- Diaphragm inside the lower box beam of a riveting gantry. It keeps the box square and lets the cables through.
- Datum: upper face of the beam's bottom plate, midway between its side webs.
- The webs' inner faces are 960 mm apart. The deck's underside is 509 mm up at four stations; at the two outer ones the top is free.
- Continuous welds run along the beam's inside corners.
- A cable bundle 200 mm wide and 225 mm high passes through, centred 270 mm toward the front and 260 mm up.
- Guide rails on the deck, 350 mm either side of the middle, press down with up to 24 kN per guide block.
- Dry inside, painted outside. 18 a year.

The rib has to fill the box yet leave a large hole for cables, so it is a flat plate, laser-cut from 12 mm S355 and welded in. It measures 960 × 509 mm. The corners are clipped by 30 mm to pass over the long welds.

The cable port is 220 × 260 mm with 50 mm corner radii, which leaves room around the bundle. The same port is repeated in the middle and at the rear. The plate then can't be fitted back to front, and it loses weight.

A rail passes above each outer port, so the strip over it matters. It is 119 mm high. As a simple 220 mm span under 24 kN it sees 24,000 × 220/4 ÷ (12 × 119²/6) = 47 MPa, without any help from the deck.

The model, in build123d:

```python
"""Lower rib. z = 0 is the hall's floor, 191 mm below the datum; the beam's front is toward -y."""

from collections import namedtuple
from functools import cache
from build123d import *

WALL = 20
SEAT = 0.5  # ground off the seats of rails and blocks and the ring's joint faces, after welding and straightening
GROUT = 12
Rail = namedtuple("Rail", "w h top block_w block_l flange body along across thread screw sink")
RAIL_55 = Rail(53, 44, 70, 140, 205, 26, 98, 95, 116, 14, 14, 20)
SOLE_T = 20
BAR_T = 30
SOLE_TOP = GROUT + SOLE_T
BED_TOP = SOLE_TOP + BAR_T - SEAT
TRUCK_Z = BED_TOP + RAIL_55.top - SEAT
TRUCK_T = 40
RING_D = 1000
BEAM_Z = TRUCK_Z + TRUCK_T
DECK_Z = 720
RIB_T = 12
BEAM_PORT = (220, 260)
CUT = Mode.SUBTRACT


def side(x=0):
    """Sketch plane (y, z), facing +x."""
    return Plane.YZ.offset(x)


def grid(us, vs):
    return [(u, v) for u in us for v in vs]


def mirrored(half):
    """The right half of an outline, followed by its mirror image."""
    return [*half, *[(-u, v) for u, v in reversed(half)]]


def outline(plane, points, radius=0):
    with BuildSketch(plane) as sketch:
        Polygon(*points, align=None)
        if radius:
            fillet(sketch.vertices(), radius)
    return sketch.sketch


def pads(plane, width, height, spots=((0, 0),), radius=0):
    with BuildSketch(plane) as sketch:
        with Locations(*spots):
            RectangleRounded(width, height, radius) if radius else Rectangle(width, height)
    return sketch.sketch


INSIDE = RING_D / 2 - WALL


def rib(half, z0, z1, ports, size=BEAM_PORT, thickness=RIB_T):
    """A diaphragm across x, its corners clipped to clear the long welds."""
    with BuildPart() as plate:
        extrude(outline(side(), mirrored([(half - 30, z0), (half, z0 + 30), (half, z1 - 30), (half - 30, z1)])), thickness / 2, both=True)
        extrude(pads(side(), *size, ports, 50), thickness, both=True, mode=CUT)
    return plate.part


PORT_Z = BEAM_Z + 280


@cache
def make_lower_rib():
    return rib(INSIDE, BEAM_Z + WALL, DECK_Z - WALL, grid((-270, 0, 270), [PORT_Z]))


result = make_lower_rib()
```
